Inside a gas heater's valve, one turning part shares gas between burner and pilot and opens a safety valve for lighting. Distances are from the valve's outer face in mm; angles are seen from the knob, anticlockwise.

- Seat: taper 1 in 8, 12 across at 7, narrowing to 9 at 31, then straight to 36.5. Gas arrives at the narrow end.
- Outlets at 90°: burner, 3 mm, at 11.5; pilot, 2 mm, at 26.5.
- Safety valve's pin at 0°, at 33, its tip 2.4 from the axis. It needs 1.5 of lift at the end of the turn.
- Knob at 0: all shut. At 65: low, about 70% of the full burner flow, with a 0.4 jet downstream. At 100: full. From 123 to 185: pilot only. The pilot opens after the low flame.
- Driven by a slot 3.9 wide, 0.3 off centre, from 7.0 to 4.6. With the knob at 0, the slot runs along 0° and its offset is toward 270°. A 5.6 mm spring presses it inward with 3.1 N. An O-ring on the slotted spindle, at 2.6, keeps in any gas that reaches this end.
- No leak at 170 mbar; 60,000 a year.

A taper pressed into its seat closes its own gap as it wears, so I use a lapped brass cone, C360, 23 mm long. It is turned first, then milled and drilled from the tang, so that all angles agree.

A 2 mm bore runs right through and feeds two radial ways at the burner's outlet. The full way is 1.5 across. With the 3 mm outlet it overlaps for 22.7° each side of 100°, so it shuts at 123°. The low way narrows to 0.4. In series with an equal jet it passes 1/√2, or 71%.

The pilot takes gas from a flat at the narrow end, 6 long and 2.3 from the axis. It opens at 51°, after the low way at 42°, and stays open to the end.

Beyond the cone, a lobe reaches 4.3 from the axis and lifts the pin 4.3 − 2.4 = 1.9 mm. The tang is 3.8 thick, off centre to fit one way only, and leaves a 6 mm hole for the spring.

The part in OpenSCAD (millimetres):

```openscad
// Plug.  z = 0 is the valve's outer face and z points to the knob, so places inside the valve have negative z.
// Shut, the outlets lie along +y and the safety valve's pin along +x.

$fn = 96;
eps = 0.01;

BORE = 12;
TAPER_X = 7;
TAPER = 8;
MAIN_X = 11.5;
KNOB_LOW = 65;
KNOB_FULL = 100;
KNOB_TURN = 185;
POCKET_D = 6;
PLUG_TOP = -7.4;
LAND_END = -30.5;
PLUG_END = -35.5;
PLUG_BORE = 2;
TANG_D = 11;
TANG_H = 2.4;
TANG_Y = [-2.2, 1.6];
PILOT_FLAT = [-34, 2.3, -24.5];  // angle, distance from the axis, where it starts
// the plug's ways to the main port; the low flame's orifice, and how deep it lies
WAY_D = 1.5;
LOW_D = 0.4;
LOW_MOUTH = 2.2;
LOBE_BASE = 2;
LOBE_NOSE = 1.2;
LOBE_THROW = 3.1;
POINT = tan(31);  // height of a drill's point over its radius

function seat_r(x) = (BORE - (x - TAPER_X) / TAPER) / 2;

PLUG_WAYS = [  // angle, drill, depth
    [90 - KNOB_FULL, WAY_D, seat_r(MAIN_X) - 0.3],
    [90 - KNOB_LOW, WAY_D, LOW_MOUTH],
    [90 - KNOB_LOW, LOW_D, seat_r(MAIN_X) - 0.6],
];

// The room that a drill leaves, from z = 0 down.
module drilled(d, depth) {
    rotate_extrude()
        polygon([[0, 1], [0, -depth - POINT * d / 2], [d / 2, -depth], [d / 2, 1]]);
}

// Tangent cam: two circles and the straight flanks between them.
module lobe(base, nose, throw) {
    translate([0, 0, PLUG_END])
        linear_extrude(LAND_END - PLUG_END + eps)
            hull() {
                circle(base);
                translate([throw, 0]) circle(nose);
            }
}

// the tang, on both sides of the spring
module tang() {
    translate([0, 0, PLUG_TOP - eps])
        linear_extrude(TANG_H + eps)
            intersection() {
                difference() {
                    circle(d = TANG_D);
                    circle(d = POCKET_D);
                }
                translate([-BORE / 2, TANG_Y[0]])
                    square([BORE, TANG_Y[1] - TANG_Y[0]]);
            }
}

module pilot_flat() {
    angle = PILOT_FLAT[0];
    out = PILOT_FLAT[1];
    start = PILOT_FLAT[2];
    rotate([0, 0, angle])
        translate([out, -BORE / 2, LAND_END - eps])
            cube([BORE, BORE, start - LAND_END + eps]);
}

module plug() {
    difference() {
        union() {
            translate([0, 0, LAND_END])
                cylinder(h = PLUG_TOP - LAND_END, r1 = seat_r(-LAND_END), r2 = seat_r(-PLUG_TOP));
            rotate([0, 0, -KNOB_TURN])
                lobe(LOBE_BASE, LOBE_NOSE, LOBE_THROW);
            tang();
        }

        translate([0, 0, PLUG_END - eps])
            cylinder(h = -PLUG_END + eps, d = PLUG_BORE);
        pilot_flat();
        for (way = PLUG_WAYS)
            rotate([0, 0, way[0]])
                translate([seat_r(MAIN_X), 0, -MAIN_X])
                    rotate([0, 90, 0])
                        drilled(way[1], way[2]);
    }
}

plug();
```
